The beam of a gantry robot is a steel box tube, and its right end has to be closed for good. Sixty a year.

- The tube is 350 mm wide and 250 mm high outside, with an 8 mm wall and 20 mm outside corner radius. Its end is sawn square.
- The end sits between 1.72 and 1.97 m above the floor, at head height, so nothing sharp may remain there.
- Coolant mist and chips must stay out of the tube.
- The closed beam is heated to 600 °C to relieve its stresses, then painted. Other openings vent it.
- The beam stands on its right column here. Its foot, a 20 mm plate welded under the tube, runs 21 mm past the end, and the outer levelling screws press up against it 7 mm inside the end.
- The carriage hangs in front of the beam and twists it, by up to about 3 kN m at the lifting drive's peak thrust.
- The tube's outside must stay clear of anything standing proud of its faces.

The cap helps to keep the tube's end square over the column. Even if it took the whole twist, the shear flow would be 3,000,000 / (2 x 342 x 242) = 18 N/mm. That is 3 N/mm² in a 6 mm plate, and 9 N/mm² in a weld with only 2 mm of throat left. Both are little for S235, so the joint decides the shape. A plate as large as the tube would leave two cut edges flush with each other and no corner to weld into. A plate inside the tube would need fitting to the bore.

So the cap lies on the end face, 4 mm in from the outside all round: 342 x 242 mm with 16 mm corners. It covers half the 8 mm wall, and the other half is a step. A weld all round fills that step, seals the tube and buries the sharp edges of both pieces. Dressed afterwards, it leaves a smooth corner at head height. The lower side is dressed flush before the foot is welded on: the foot would rest on a proud bead, and then keep the grinder out.

It is laser-cut from 6 mm S235, the tube's own kind of steel, so it goes through the 600 °C and the paint with the beam. The edges need no deburring, since they end up in the weld.

CAD program (CadQuery, mm):

```python
"""Beam end cap."""

import cadquery as cq

BEAM_D = 350
BEAM_H = 250
BEAM_R = 20
END_CAP_T, END_CAP_INSET = 6, 4  # a corner weld all round fills this step, takes in the cut edges of tube and cap, and is dressed before painting
END_CAP = (BEAM_D - 2 * END_CAP_INSET, BEAM_H - 2 * END_CAP_INSET, BEAM_R - END_CAP_INSET)

length, height, radius = END_CAP

cap = (
    cq.Workplane("XY")
    .rect(length, height)
    .extrude(END_CAP_T)
    .edges("|Z")
    .fillet(radius)
)

result = cap
```
